When a spraying drone is folded, its six arms point down and it stands on the noses of its motor pods. Each painted nose, with a lamp just below its top, needs protection. Positions are from the rotor's axis (x outward) and the pod's parting plane (z up, arm unfolded).

- The nose ends at x = 49, where it is 38 mm wide with 4 mm corner radii. It widens inward, and its flat top is at z = 6. Behind it the pod's round body, 37 mm in radius about the rotor's axis, rises to z = 12; the foot must stay clear of it. Sides have 2 degrees of draft.
- The top wall is 2.5 mm thick, with two 4 mm holes at x = 42, y = ±10. Below it 4.7 mm is free, down to a circuit board.
- The lamp's window begins just under z = 0 and must stay uncovered.
- Load along x: 25 N standing empty, 245 N when set down hard with a full tank. The nose must not touch the ground.
- Water must not enter by the holes.
- Sun, mud and farm chemicals; 1,800 a year.

The job is to cushion, grip and seal, so one piece of rubber does it all. EPDM stands sun and water, and 1,800 a year justify a press mould.

The foot is a 30 mm wide cap over the nose's top edge, from x = 38 to 55. In front of the nose it forms a 6 mm thick sole that bears straight on metal, over about 30 x 6 mm. At 245 N the pressure is 1.4 MPa; with a modulus near 5 MPa it squeezes by about 1.6 mm, so the nose stays over 4 mm off the ground. The foot ends at z = 0, above the lamp.

Two studs only hold it on. They are 4.2 mm thick in the 4 mm holes, which seals them. Each ends in a 3 mm long barb that tapers from 5.5 to 2.5 mm, so it pushes in by hand and stays 1.7 mm above the board.

The part in FreeCAD (millimetres):

```python
"""Pod foot. EPDM of 70 Shore A. Its sole bears on the pod's nose above the lamp; two barbed studs hold it and seal their holes"""

import math

import FreeCAD as App
import Part
from FreeCAD import Vector

DRAFT = 2
POD_WALL = 2.5
NOSE_END, NOSE_TOP = 49, 6
POD_FOOT, POD_FOOT_CORNER, POD_FOOT_EDGE, POD_SOLE_T = (17, 30, 8.5), 3, 1.5, 6  # the folded aircraft stands on these six rubber soles
POD_STUDS, STUD_HOLE, STUD_GRIP = [(42, -10), (42, 10)], 4, 0.2
STUD_BARB_D, STUD_TIP_D, STUD_BARB_H = 5.5, 2.5, 3

length, width, height = POD_FOOT
back = NOSE_END + POD_SOLE_T - length
foot = Part.makeBox(length, width, height, Vector(back, -width / 2, 0))
corners = [e for e in foot.Edges if abs(e.CenterOfMass.z - height / 2) < 1e-6]
foot = foot.makeFillet(POD_FOOT_CORNER, corners)
rims = [e for e in foot.Edges if abs(e.CenterOfMass.z - height / 2) > height / 2 - 1e-6]
foot = foot.makeFillet(POD_FOOT_EDGE, rims)

# the nose is wider than the foot, so only its drafted end and its top shape the seat
nose_top_end = NOSE_END - NOSE_TOP * math.tan(math.radians(DRAFT))
nose_profile = Part.makePolygon([
    Vector(back - 1, -width, 0),
    Vector(NOSE_END, -width, 0),
    Vector(nose_top_end, -width, NOSE_TOP),
    Vector(back - 1, -width, NOSE_TOP),
    Vector(back - 1, -width, 0),
])
nose = Part.Face(nose_profile).extrude(Vector(0, 2 * width, 0))
foot = foot.cut(nose)

studs = []
for x, y in POD_STUDS:
    z = NOSE_TOP - POD_WALL
    studs.append(Part.makeCylinder((STUD_HOLE + STUD_GRIP) / 2, POD_WALL, Vector(x, y, z)))
    studs.append(Part.makeCone(STUD_TIP_D / 2, STUD_BARB_D / 2, STUD_BARB_H, Vector(x, y, z - STUD_BARB_H)))

result = foot.multiFuse(studs).removeSplitter()
Part.show(result)
```
